A cabinet's crown carries a translucent acrylic sheet, 4 mm thick, on each short end. Along the sheet's lower edge a dark trim strip must press it against the roof rail and hide what lies behind: the 40 mm high rail, and the edge of a 6 mm roof pane on top of it. M6 nuts sit in the rail 20 mm above its lower edge, 282 mm to each side of the middle, and the acrylic has 8.5 mm holes there. The strip ends between the trims of the two long sides, which stand 848 mm apart. People brush past it, so nothing may stick out. Forty are needed a year.

Rail and pane edge together are 46 mm high, so a 48 mm strip starting at the rail's lower edge covers both with 2 mm over. It is 846 mm long, which leaves 1 mm to the trim at each end. At the full 848 mm it would have no play and might not go in: the cutting tolerance can fall either way, and up to 0.1 mm of powder coat on each of the four faces that meet there takes another 0.4 mm. At 846 mm, 1.6 mm of play is left after coating, and the strip still reaches 3 mm past the 840 mm wide frame on each side.

I make it 6 mm thick in 5052-H32 for two reasons. The screws are 564 mm apart, and a thin strip would bow between them and let the acrylic rattle. A countersunk M6 head also needs 3.7 mm of depth, so 6 mm sinks it flush and still leaves 2.3 mm of straight hole below. Only two screws are used, at the rail's nuts. The acrylic's larger holes let it grow and shrink behind the band. The blank is laser-cut with 1 mm corners, deburred, countersunk and powder coated.

CAD program (CadQuery, mm):

```python
"""End band, drawn lying flat: x runs from its middle, y is the height above the floor, with the rail's lower edge at 1782, and z = 0 is the face on the acrylic."""

import cadquery as cq

WIDTH = 840
POST = 40
ROOF_Z = 1782  # underside of the roof rails
RAIL_Z = ROOF_Z + POST / 2
FASCIA_T, BAND_T, BAND_H, BAND_SCREW_X = 4, 6, 48, 282
END_PLAY = 1  # to the long side's trim at each end, for cutting tolerance and powder coat
CLEAR = {3: 3.4, 4: 4.5, 5: 5.5, 6: 6.6, 8: 9, 10: 11}


def countersink(body, face, points, m):
    """For ISO 10642."""
    return body.copyWorkplane(face).pushPoints(points).cskHole(CLEAR[m], 2 * 1.12 * m, 90)


END_BAND_X = (-BAND_SCREW_X, BAND_SCREW_X)
half = WIDTH / 2 + FASCIA_T - END_PLAY

sheet = (
    cq.Workplane("XY", origin=(0, ROOF_Z, 0))
    .box(2 * half, BAND_H, BAND_T, centered=(True, False, False))
    .edges("|Z")
    .fillet(1)
)
sheet = countersink(
    sheet,
    cq.Workplane("XY", origin=(0, 0, BAND_T)),
    [(x, RAIL_Z) for x in END_BAND_X],
    6,
)

result = sheet
```
